Design the bearing housing of a suspension rocker for a warehouse robot. The rocker's main member is a 12 mm steel plate; the housing passes through it square and turns on a fixed 20 mm pin between two chassis plates.

1. The chassis plates are 86 mm apart, face to face. The rocker plate lies 41 to 53 mm from the inner one.
2. Two flanged bronze bushes go in, one from each end: 25 mm outside, 20 long overall, with a flange 30 across and 2.5 thick that runs against the chassis plate.
3. The rocker swings only 2 degrees each way, but must never bind.
4. The inner bush takes up to 6.6 kN.
5. Dirt and damp from the wheel nearby.
6. 600 a year.

A plain tube does this, turned from S355 bar because it has to be welded to the rocker plate.

The length comes from the gap: 86 less two flanges of 2.5 and 0.5 of play at each end leaves 80 mm. The bore is 25 mm for both bushes. It runs straight through, so one reamer finishes both seats in line after welding, when the heat has done its worst.

The outside is 45 mm, which gives a 10 mm wall. The inner bush's 6.6 kN acts about 30 mm from the rocker plate and makes 200 N m there; on this section that is 25 MPa. The wall is thicker than strength asks for, but the weld round the middle then distorts the bore less, and the flanges bear fully on the end faces. Chamfers of 0.5 mm lead the bushes in, and 1 mm breaks the outer edges.

The part in FreeCAD (millimetres):

```python
"""Rocker hub.

z = 0 is its inner end, 3 mm from the inner chassis plate, so the rocker plate lies at z = 38 to 50.
BEAM_Y, LUG_Y and HUB_Y are measured from the robot's middle.
"""

import FreeCAD as App
import Part
from FreeCAD import Vector

BEAM_Y = 276
BEAM_T = 8
LUG_Y = 370
HUB_D = 45
HUB_PLAY = 0.5
BUSH_D = 25
BUSH_FLANGE = 2.5
HUB_Y = BEAM_Y + BEAM_T + HUB_PLAY + BUSH_FLANGE
HUB_L = LUG_Y - HUB_PLAY - BUSH_FLANGE - HUB_Y


def turned(*points):
    """A half section of (radius, z) corners, ready to revolve about z."""
    corners = [Vector(r, 0, z) for r, z in points]
    return Part.Face(Part.makePolygon(corners + corners[:1]))


def hub_section():
    r, bore = HUB_D / 2, BUSH_D / 2
    return [(r - 1, HUB_L), (r, HUB_L - 1), (r, 1), (r - 1, 0), (bore + 0.5, 0), (bore, 0.5), (bore, HUB_L - 0.5), (bore + 0.5, HUB_L)]


result = turned(*hub_section()).revolve(Vector(0, 0, 0), Vector(0, 0, 1), 360)
Part.show(result)
```
